- Job: drive a 25-tooth nylon wheel from a tiny motor at 25:1, and hold that wheel still when the motor is off.
- Datum: the motor's front face, on its shaft; distances forward, in mm.
- Shaft: 0.8 across, 4 long. Its maker asks for 0.03 to 0.05 of interference.
- The motor's bearing nose stands out 0.5 and is 2.2 across.
- Wheel: module 0.3, 20°, straight teeth, 1.6 wide. Its axis crosses 3.5 ahead and 5.3 to one side, which includes 0.05 of play.
- Free space: 4.3 across and up to 7.5 ahead.
- About 12,000 rpm; stall torque 0.2 mN m; thrust up to 0.8 N; greased.
- 400,000 a year.

A ratio of 25 with 25 teeth means a single thread. The wheel's pitch radius is 3.75 mm, so the 5.3 mm centres less the play leave a 3 mm pitch diameter for the worm. With a lead of 0.94 mm the thread climbs at 5.7°. It cannot be driven backwards while friction stays above about 0.1.

Acetal runs well against nylon, and moulding forms the thread at this volume. The outside is 3.6 mm and the root 2.25 mm, which leaves 0.74 mm of wall round the 0.77 mm bore.

The worm is 5.5 mm long and starts 0.6 mm ahead of the motor, just clear of its nose. The shaft then reaches 3.4 mm into it, past the wheel's axis at 2.9 mm, so steel backs the mesh. A plain collar at the motor end, 2.5 mm across, stays inside the thread's tips and gives the gate a place. The bore has a lead-in there.

The model, in CadQuery:

```python
"""Worm. One start, right-handed. The collar stands on z = 0, toward the motor; the groove passes +x at whole leads."""

import math
import cadquery as cq

WORM_GRIP = 0.03
MODULE = 0.3
PRESSURE = 20
WORM_PITCH_D, WORM_L, WORM_COLLAR = 3, 5.5, 0.5
WORM_COLLAR_D = 2.5  # the collar and the gate's vestige on it stay inside the thread's tips, clear of the worm wheel
LEAD = math.pi * MODULE
MOTOR_SHAFT = 0.8


def level(z):
    return cq.Workplane("XY", origin=(0, 0, z))


pitch, slope = WORM_PITCH_D / 2, math.tan(math.radians(PRESSURE))
root, tip = pitch - 1.25 * MODULE, pitch + MODULE
half = lambda r: LEAD / 4 + (r - pitch) * slope
groove = (
    cq.Workplane("XZ")
    .polyline([(root, -half(root)), (tip + 0.1, -half(tip + 0.1)), (tip + 0.1, half(tip + 0.1)), (root, half(root))])
    .close()
    .sweep(cq.Wire.makeHelix(LEAD, LEAD, pitch), isFrenet=True)
)
worm = level(0).circle(tip).extrude(WORM_L).rotate((0, 0, 0), (0, 0, 1), 90)
for turn in range(math.ceil(WORM_L / LEAD) + 1):
    worm = worm.cut(groove.translate((0, 0, turn * LEAD)))
worm = (
    worm.cut(level(0).circle(tip + 1).extrude(WORM_COLLAR))
    .union(level(0).circle(WORM_COLLAR_D / 2).extrude(WORM_COLLAR))
    .cut(level(0).circle((MOTOR_SHAFT - WORM_GRIP) / 2).extrude(WORM_L))
    .cut(cq.Workplane(obj=cq.Solid.makeCone(MOTOR_SHAFT / 2 + 0.25, MOTOR_SHAFT / 2 - 0.05, 0.3)))
)

result = worm
```
